The roller head of a winding machine moves up and down over a fixed deck. One rod, hanging from the head's carriage through the deck, shall end its travel both ways and carry the flag for three sensors.

With the carriage's underside 21 mm above the deck, the head must be able to go 14 mm down and 52 mm up.

- Carriage: 10 mm thick, M6 thread right through. Nothing may stand out above it.
- Deck: 15 mm thick, 9 mm hole. A pocket in its underside, 6 mm deep and 18 mm wide, is the upper stop's face.
- Two push-on rubber buffers, 14 mm across and 7 mm long, made for an 8 mm rod: one under the carriage, one at the lower end.
- Flag: a 14 x 5 mm disc under the lower buffer, held by a countersunk M4 x 10 screw.
- The sensors' faces stand 8 mm from the rod's axis.

The rod goes in from below. The drive pushes with 100 N. 50 a year.

Bright 8 mm bar already has the diameter that the buffers want, and it passes the deck's 9 mm hole with 0.5 mm all round. So the rod is sawn from free-cutting steel, threaded at both ends and blackened; its diameter stays as bought.

The length follows from the upper stop. From the carriage to the pocket's floor is 21 + 15 - 6 = 30 mm. Add 52 mm of travel and 7 mm of buffer: 89 mm. The lower stop needs only the upper buffer, as 21 - 7 = 14 mm.

- **Top.** An M6 stud of 9 mm stays inside the 10 mm carriage. A 2 mm undercut lets the shoulder pull up tight.
- **Bottom.** An M4 thread, 8 mm deep, holds the flag, which backs the lower buffer.
- **Flats.** Two flats, 7 mm apart, lie 4 mm above the lower buffer, where a spanner reaches them under the deck.

At the upper stop the rod is pulled with 100 N. Its thinnest section, the 4.6 mm undercut, sees 100 / 16.6 = 6 N/mm².

CAD program (FreeCAD, mm):

```python
"""Stop rod."""

import FreeCAD as App
import Part
from FreeCAD import Vector

G_EIGHTH, G_QUARTER = 9.73, 13.16
PITCH = {2: 0.4, 3: 0.5, 4: 0.7, 5: 0.8, 6: 1, 8: 1.25, 10: 1.5, 20: 1.5, G_EIGHTH: 0.907, G_QUARTER: 1.337}  # M20: gland thread, EN 60423
RELIEF = {5: (3.8, 2), 6: (4.6, 2), 8: (6.2, 2.5), 10: (7.8, 3), 30: (27.7, 3)}  # thread undercut: diameter, width
LEAD_IN = {5: 0.6, 6: 0.8, 8: 1, 10: 1, 30: 1}  # chamfer at a thread's start
deck_t = 15
carriage_gap = 21
lay_down, lay_up, limit_margin = 10, 48, 2  # the reversals of a 2 mm wire; the limits lie so far beyond them, and the buffers as far again
lift_down, lift_up = lay_down + 2 * limit_margin, lay_up + 2 * limit_margin
buffer_l = carriage_gap - lift_down
stop_rod_d = 8
stop_rod_stud = 9
stop_rod_af = 7
flat_w = 8
stop_rod_thread = 8
stop_pocket_depth = 6
flag_drop = lift_up + buffer_l - stop_pocket_depth
stop_rod_l = carriage_gap + deck_t + flag_drop
stop_rod_flats = buffer_l + flat_w - stop_rod_l


def stepped(z, *steps):
    """A turned piece: (diameter, length) upward from z."""
    pieces = []
    for d, length in steps:
        pieces.append(Part.makeCylinder(d / 2, length, Vector(0, 0, z)))
        z += length
    return pieces[0].multiFuse(pieces[1:]).removeSplitter()


def rims(piece, *which):
    """The round edges of these (diameter, height)."""
    return [e for e in piece.Edges if isinstance(e.Curve, Part.Circle) and any(abs(2 * e.Curve.Radius - d) < 0.005 and abs(e.Curve.Center.z - z) < 0.005 for d, z in which)]


def tapped(d, depth, z):
    """A blind thread upward from z, with its core hole three pitches deeper."""
    thread = Part.makeCylinder(d / 2, depth, Vector(0, 0, z))
    core = Part.makeCylinder(round(d - PITCH[d], 1) / 2, depth + 3 * PITCH[d], Vector(0, 0, z))
    return thread.fuse(core).removeSplitter()


rod = stepped(-stop_rod_l, (stop_rod_d, stop_rod_l), RELIEF[6], (6, stop_rod_stud - RELIEF[6][1])).Solids[0]
rod = rod.makeChamfer(LEAD_IN[6], rims(rod, (6, stop_rod_stud), (stop_rod_d, -stop_rod_l)))
rod = rod.cut(tapped(4, stop_rod_thread, -stop_rod_l))
flat_t = stop_rod_d - stop_rod_af
for y in (-stop_rod_d / 2, stop_rod_d / 2):
    corner = Vector(-stop_rod_d / 2, y - flat_t / 2, stop_rod_flats - flat_w / 2)
    rod = rod.cut(Part.makeBox(stop_rod_d, flat_t, flat_w, corner))

result = rod
Part.show(result)
```
